This part closes a model-car servo's gear room and hangs the servo in its tray. Origin under the case's middle, y toward the output, z up, in mm.

1. Case rim: 65.9 x 29.9 at z 36.7, with a rubber seal. Locating tabs rise 1.8 inside, on 26.48 x 62.48.
2. Four 2 mm screws rise at (±12.1, ±30.1) to z 46.6.
3. Bearing 14 x 3.5 at y 18.2, from z 54.3, 370 N radial. Above it: 8 mm shaft, 8 x 1 O-ring, horn from z 60.2.
4. Pin bushes, 4.5 across: y 0.2, z 50.75 to 54.25; y -14.8, z 54.15 to 56.15.
5. Gears: 25.7 across at y 18.2, to z 46.95; 24.9 across at y 0.2, z 47.55 to 53.85, its top hollowed 9.2 across down to z 50.6 round the bush; 24.7 across at y -14.8, to z 39.05.
6. Stop the output's 4.2 wide tab (radius 10.5, z 46.95 to 50.55) 95° each way from +y, at 2.35 N m.
7. Tray: opening 66.5 x 30.5, seat z 40.4, 6 mm grommets on 75 x 18.
8. Splashes; 20,000 a year.
9. Label on the roof: 23.4 x 13.6 x 0.2, centred at y -11.6, its face at z 57.1.

The bearing, both pin bushes and the locating tabs must agree closely, so I put all their seats in one moulding, formed by one core. PA6-GF30 is stiff enough for the 370 N bearing load.

Walls are 1.7 mm and the roof 1.4 mm. The bearing's ring is gripped by six flats, 13.96 mm across, in a 14.1 mm seat; flats give where a full bore would split or hang loose as the moulding scatters. A conical boss above holds the O-ring and ends 0.5 mm under the horn.

The tab meets two ribs 3.8 mm thick, rooted in roof and wall. At a radius of about 8.9 mm each takes 2350 / 8.9 = 264 N.

The lugs are 3.8 mm thick, each with a 3 mm rib between its slots. The slots open toward the tips through a 3.5 mm mouth, where the rubber grommets are pressed in. The screws cut their thread over 6.5 mm, above a clearance bore.

The part in CadQuery (millimetres):

```python
"""Top cover."""

import math
import cadquery as cq

LENGTH, WIDTH, HEIGHT = 66, 30, 57.1
CORNER_R = 1.2
DRAFT = 0.6  # degrees; the case is widest under the lugs
Z_SEAM = 36.7
SEAM_CHAMFER = 0.15
WALL = 1.7
ROOF_WALL = 1.4
ROOT_R = 0.4
Z_DECK = 33.1
Z_ROOF, ROOF_EDGE_R, ROOF_CREASE_R = 55.7, 0.8, 2
SLOPE_RUN, SLOPE_DROP = 12, 3.3
BEVEL_RUN, BEVEL_DROP = 4.5, 2.4
PAD_W, PAD_LEAN, PAD_EDGE_R, PAD_BLEND_R = 25.8, 10, 0.3, 0.3
LABEL_PAD_Y, LABEL_PAD_NOSE = (-24.5, 1.8), 40
BOSS_PAD_Y, BOSS_PAD_NOSE, Z_BOSS_PAD = (5.5, 30.2), 25, 56.5
PAD_ROOM_W, PAD_ROOM_Y, Z_PAD_ROOM = 22.6, (-20.6, 0.2), 55.3
BOSS_D, BOSS_TOP_D, BOSS_BLEND_R, Z_BOSS = 19.2, 16, 1.5, 59.7
LABEL_W, LABEL_L, LABEL_T, LABEL_R, LABEL_Y = 23.4, 13.6, 0.2, 0.5, -11.6
DIMPLE_D, DIMPLE_DEPTH, DIMPLE_Y = 3.2, 0.7, -0.6
Z_LUG, LUG_T, LUG_SPAN, LUG_W, LUG_R = 40.4, 3.8, 83.4, 27.2, 0.6
SLOT_PITCH, SLOT_D, SLOT_MOUTH = (18, 75), 6, 3.5
RIB_W, RIB_H, RIB_NOSE = 3, 2.5, 2.4
LEAD_IN = 0.3
SCREW_X = 12.1
SCREW_Y = 30.1
CORNER_SCREWS = [(sx * SCREW_X, sy * SCREW_Y) for sy in (-1, 1) for sx in (-1, 1)]
SCREW_D = 2
CASE_SCREW_L = 45
CLEAR_D = 2.2
PILOT_D = 0.8 * SCREW_D
CASE_SCREW_GRIP = 6.5
POST_R = 2.2
Z_PILOT_END = 50.5
NOTCH_H = 1.6
GEAR3_CENTRES, OUTPUT_CENTRES = 15, 18
OUTPUT_TIP_D = 25.7
Y_OUT = 18.2
Y_MID = Y_OUT - OUTPUT_CENTRES
Y_END = Y_MID - GEAR3_CENTRES
THRUST_PLAY = 0.05
END_PLAY = 0.15
PRESS = 0.04
WHEEL_GAP, TIP_ROOM = 0.6, 0.3  # between wheels that overlap (0.35 with all end play taken up), and round them
GEAR1_FACE, GEAR2_FACE, GEAR3_FACE, OUTPUT_FACE = 1.5, 3.5, 6.3, 7.3
Z_GEAR1 = Z_DECK + 0.35
Z_GEAR2 = Z_GEAR1 + GEAR1_FACE + WHEEL_GAP
Z_OUTPUT = Z_GEAR2 + GEAR2_FACE + WHEEL_GAP
Z_GEAR3_WHEEL = Z_OUTPUT + OUTPUT_FACE + WHEEL_GAP
GEAR2_H = Z_GEAR3_WHEEL + GEAR3_FACE + END_PLAY - Z_GEAR2
TRAVEL = 95
TAB_T = 4.2
STOP_T = 3.8
STOP_R = (7.3, 10.5)
STOP_GAP = 0.6
MID_PIN_L = 23.8
MID_PIN_FLOAT = 0.55
BUSH_D = 4.5
MID_BUSH_L = 3.5
END_BUSH_L = 2
BUSH_BOSS_D = 7.5
Z_DECK_BUSH = Z_GEAR1 - THRUST_PLAY - MID_BUSH_L
Z_ROOF_BUSH = Z_DECK_BUSH + MID_PIN_L + MID_PIN_FLOAT - MID_BUSH_L
Z_END_BUSH = Z_GEAR2 + GEAR2_H + END_PLAY
BEARING_D = 14
BEARING_W = 3.5
OUTPUT_FLOAT = 0.15
SEAT_ROOM, SEAT_FLATS = 0.1, 6  # the upper seat grips its ring on flats, which give by as much as the moulding scatters
Z_UPPER_BEARING = Z_ROOF - ROOF_WALL
SHAFT_GLAND_D = 9.55
SHAFT_GLAND_H = 1.25
SHAFT_HOLE = 8.3


def level(z, x=0, y=0):
    return cq.Workplane("XY", origin=(x, y, z))


def slant(height, angle=DRAFT):
    return height * math.tan(math.radians(angle))


def rounded(width, length, r):
    return cq.Sketch().rect(width, length).vertices().fillet(r)


def cone(r_low, r_high, height, x=0, y=0, z=0):
    """An upright cone that stands on the given point."""
    return cq.Solid.makeCone(r_low, r_high, height).moved(cq.Location(cq.Vector(x, y, z)))


def hollow():
    """The room inside the walls, with its draft and a post standing in from the wall round each screw."""
    inset = WALL + slant(Z_LUG - Z_SEAM)
    height = Z_ROOF - Z_SEAM
    core = level(Z_SEAM).rect(WIDTH - 2 * inset, LENGTH - 2 * inset).extrude(height, taper=DRAFT)
    r = POST_R + slant(height)
    for sx, sy in CORNER_SCREWS:
        post = (
            level(Z_ROOF, sx + math.copysign(r, sx), sy + math.copysign(r, sy))
            .placeSketch(rounded(4 * r, 4 * r, r))
            .extrude(-height, taper=DRAFT)
        )
        core = core.cut(post)
    return core


def roof_profile(under=0.0):
    """The top cover's side view: the long slope over the motor, the flat, and the bevel at the output end."""
    end, z = LENGTH / 2, Z_ROOF - under
    return (
        cq.Workplane("YZ")
        .polyline([
            (-end - SLOPE_RUN, 0), (end + BEVEL_RUN, 0), (end + BEVEL_RUN, z - 2 * BEVEL_DROP), (end - BEVEL_RUN, z),
            (SLOPE_RUN - end, z), (-end - SLOPE_RUN, z - 2 * SLOPE_DROP),
        ])
        .close()
        .extrude(WIDTH, both=True)
    )


def roof_pad(span, top, front, back):
    """A raised pad with leaning sides; front and back are the angles of its ends from the upright."""
    depth = 4
    foot = span[0] - slant(depth, front), span[1] + slant(depth, back)
    return (
        level(top - depth, y=sum(foot) / 2)
        .rect(PAD_W + 2 * slant(depth, PAD_LEAN), foot[1] - foot[0])
        .workplane(offset=depth)
        .center(0, (sum(span) - sum(foot)) / 2)
        .rect(PAD_W, span[1] - span[0])
        .loft(ruled=True)
        .edges("not <Z")
        .fillet(PAD_EDGE_R)
    )


def lies_on(edge, body):
    """Whether the middle of an edge lies on a body."""
    middle = cq.Vertex.makeVertex(*edge.positionAt(0.5).toTuple())
    return middle.distance(body.val()) < 1e-3


def cored_hole(d, depth, x, y, z):
    """A deep hole that is d across at its mouth, which opens downward, with its draft."""
    return cone(d / 2, d / 2 - slant(depth), depth, x, y, z)


def pilot_mouth(pilot_d, reach, grip):
    """The mouth of a cored pilot hole that has its size at the middle of the grip of a screw that reaches so far in."""
    return pilot_d + 2 * slant(reach - grip / 2)


def lead_in(d, y, z, size=LEAD_IN):
    """The chamfer at the mouth of a hole that opens downward."""
    return cone(d / 2 + size, d / 2 - size, 2 * size, 0, y, z)


z_ceiling = Z_ROOF - ROOF_WALL
wheel_room, rise = OUTPUT_TIP_D / 2 + TIP_ROOM - 0.05, Z_GEAR3_WHEEL - Z_SEAM
inside = (
    hollow()
    .intersect(roof_profile(ROOF_WALL))
    .edges()
    .filter(lambda e: min(v.Z for v in e.Vertices()) > Z_LUG)
    .fillet(ROOT_R)
    .union(cq.Workplane(obj=cone(wheel_room + slant(rise), wheel_room, rise, 0, Y_OUT, Z_SEAM)))
    .union(
        level(z_ceiling, y=sum(PAD_ROOM_Y) / 2)
        .placeSketch(rounded(PAD_ROOM_W, PAD_ROOM_Y[1] - PAD_ROOM_Y[0], 1.5))
        .extrude(Z_PAD_ROOM - z_ceiling, taper=PAD_LEAN)
    )
)

outline = rounded(WIDTH, LENGTH, CORNER_R)
cover = (
    level(Z_LUG)
    .placeSketch(outline)
    .extrude(HEIGHT - Z_LUG, taper=DRAFT)
    .intersect(roof_profile())
    .edges("|X and >Z")
    .fillet(ROOF_CREASE_R)
)
cover = (
    cover.edges()
    .filter(lambda e: e.positionAt(0.5).z > Z_ROOF - 2 * SLOPE_DROP)
    .filter(lambda e: abs(e.positionAt(0.5).x) > 1 or abs(e.positionAt(0.5).y) > LENGTH / 2 - 1)
    .fillet(ROOF_EDGE_R)
)
cover = (
    cover.union(level(Z_LUG).placeSketch(outline).extrude(Z_SEAM - Z_LUG, taper=DRAFT))
    .edges("<Z")
    .chamfer(SEAM_CHAMFER)
)
for pad in (roof_pad(LABEL_PAD_Y, HEIGHT, LABEL_PAD_NOSE, PAD_LEAN), roof_pad(BOSS_PAD_Y, Z_BOSS_PAD, PAD_LEAN, BOSS_PAD_NOSE)):
    roof = cover
    cover = (
        roof.union(pad)
        .edges()
        .filter(lambda e: lies_on(e, roof) and lies_on(e, pad))
        .fillet(PAD_BLEND_R)
    )
cover = (
    cover.union(cq.Workplane(obj=cone(BOSS_D / 2, BOSS_TOP_D / 2, Z_BOSS - Z_BOSS_PAD, 0, Y_OUT, Z_BOSS_PAD)))
    .edges(">Z")
    .fillet(ROOF_EDGE_R)
)
cover = (
    cover.edges("%CIRCLE")
    .filter(lambda e: abs(e.radius() - BOSS_D / 2) < 0.01)
    .fillet(BOSS_BLEND_R)
)

# Lugs with keyhole slots, and their ribs
z_rib, tip = Z_LUG + LUG_T, LUG_SPAN / 2 - 0.2
cover = cover.union(level(Z_LUG).placeSketch(rounded(LUG_W, LUG_SPAN, LUG_R)).extrude(LUG_T, taper=DRAFT))
for sx in (-1, 1):
    for sy in (-1, 1):
        slot = cone(SLOT_D / 2, SLOT_D / 2 + slant(LUG_T), LUG_T, sx * SLOT_PITCH[0] / 2, sy * SLOT_PITCH[1] / 2, Z_LUG)
        mouth = (
            level(z_rib, sx * SLOT_PITCH[0] / 2, sy * LUG_SPAN / 2)
            .rect(SLOT_MOUTH, LUG_SPAN - SLOT_PITCH[1])
            .extrude(-LUG_T, taper=DRAFT)
        )
        cover = cover.cut(cq.Workplane(obj=slot)).cut(mouth)
cover = (
    cover.edges()
    .filter(lambda e: abs(e.positionAt(0.5).y) > tip and abs(e.positionAt(0.5).x) < LUG_W / 2 - 2 * LUG_R)
    .filter(lambda e: abs(e.tangentAt(0.5).z) > 0.9)
    .fillet(LUG_R / 2)
)
rib = (
    cq.Workplane("YZ")
    .polyline([(-tip, z_rib), (tip, z_rib), (tip - RIB_NOSE, z_rib + RIB_H), (RIB_NOSE - tip, z_rib + RIB_H)])
    .close()
    .extrude(RIB_W / 2, both=True)
)
cover = (
    cover.union(rib)
    .edges("|X")
    .filter(lambda e: abs(e.Center().z - z_rib) < 0.01 and abs(e.Center().y) < LENGTH / 2)
    .fillet(LUG_R / 2)
)

# Label recess and the dimple beside it
cover = (
    cover.cut(
        level(HEIGHT - LABEL_T, y=LABEL_Y)
        .placeSketch(rounded(LABEL_W + 0.3, LABEL_L + 0.3, LABEL_R))
        .extrude(LABEL_T)
    )
    .cut(cq.Workplane(obj=cone(DIMPLE_D / 2 - DIMPLE_DEPTH / 2, DIMPLE_D / 2, DIMPLE_DEPTH, 0, DIMPLE_Y, HEIGHT - DIMPLE_DEPTH)))
    .union(cq.Workplane(obj=cone(DIMPLE_D / 5, DIMPLE_D / 10, DIMPLE_DEPTH / 2, 0, DIMPLE_Y, HEIGHT - DIMPLE_DEPTH)))
)

# Gear room, with the two stops for the output gear's tab
cover = cover.cut(inside)
for side in (-1, 1):
    stop = (
        level(z_ceiling, y=Y_OUT)
        .transformed(rotate=(0, 0, 90 + side * TRAVEL))
        .center(STOP_R[0], side * (TAB_T + STOP_T) / 2)
        .rect(
            WIDTH / 2 - WALL / 2 - STOP_R[0],
            STOP_T + 2 * slant(z_ceiling - Z_OUTPUT - OUTPUT_FACE),
            centered=(False, True),
        )
        .extrude(Z_OUTPUT + OUTPUT_FACE + STOP_GAP - z_ceiling, taper=DRAFT)
    )
    cover = cover.union(stop)

# Bosses and seats of the pin bushes
for y, z, length in ((Y_MID, Z_ROOF_BUSH, MID_BUSH_L), (Y_END, Z_END_BUSH, END_BUSH_L)):
    z_mouth = z + END_PLAY
    cover = (
        cover.union(cq.Workplane(obj=cone(BUSH_BOSS_D / 2, BUSH_BOSS_D / 2 + 0.1, Z_PAD_ROOM - z, 0, y, z_mouth)))
        .cut(level(z_mouth, y=y).circle((BUSH_D - PRESS) / 2).extrude(length - END_PLAY))
        .cut(cq.Workplane(obj=lead_in(BUSH_D - PRESS, y, z_mouth)))
    )

# Upper bearing seat, seal gland and shaft hole
bearing = level(Z_UPPER_BEARING, y=Y_OUT)
seat_h = BEARING_W + OUTPUT_FLOAT
flats = bearing.polygon(SEAT_FLATS, (BEARING_D - PRESS) / math.cos(math.pi / SEAT_FLATS)).extrude(seat_h)
seat = level(Z_UPPER_BEARING, y=Y_OUT).circle((BEARING_D + SEAT_ROOM) / 2).extrude(seat_h).intersect(flats)
cover = (
    cover.cut(seat)
    .cut(cq.Workplane(obj=lead_in(BEARING_D + SEAT_ROOM, Y_OUT, Z_UPPER_BEARING)))
    .cut(level(Z_UPPER_BEARING, y=Y_OUT).circle(SHAFT_GLAND_D / 2).extrude(BEARING_W + SHAFT_GLAND_H))
    .cut(level(Z_UPPER_BEARING, y=Y_OUT).circle(SHAFT_HOLE / 2).extrude(Z_BOSS - Z_UPPER_BEARING))
    .cut(cq.Workplane(obj=lead_in(SHAFT_GLAND_D, Y_OUT, Z_UPPER_BEARING + seat_h)))
)

# Pilot holes of the case screws
reach = NOTCH_H + CASE_SCREW_L - Z_SEAM
for x, y in CORNER_SCREWS:
    pilot = cored_hole(pilot_mouth(PILOT_D, reach, CASE_SCREW_GRIP), Z_PILOT_END - Z_SEAM, x, y, Z_SEAM)
    clearance = cored_hole(CLEAR_D, reach - CASE_SCREW_GRIP, x, y, Z_SEAM)
    cover = cover.cut(cq.Workplane(obj=pilot)).cut(cq.Workplane(obj=clearance))

result = cover
```
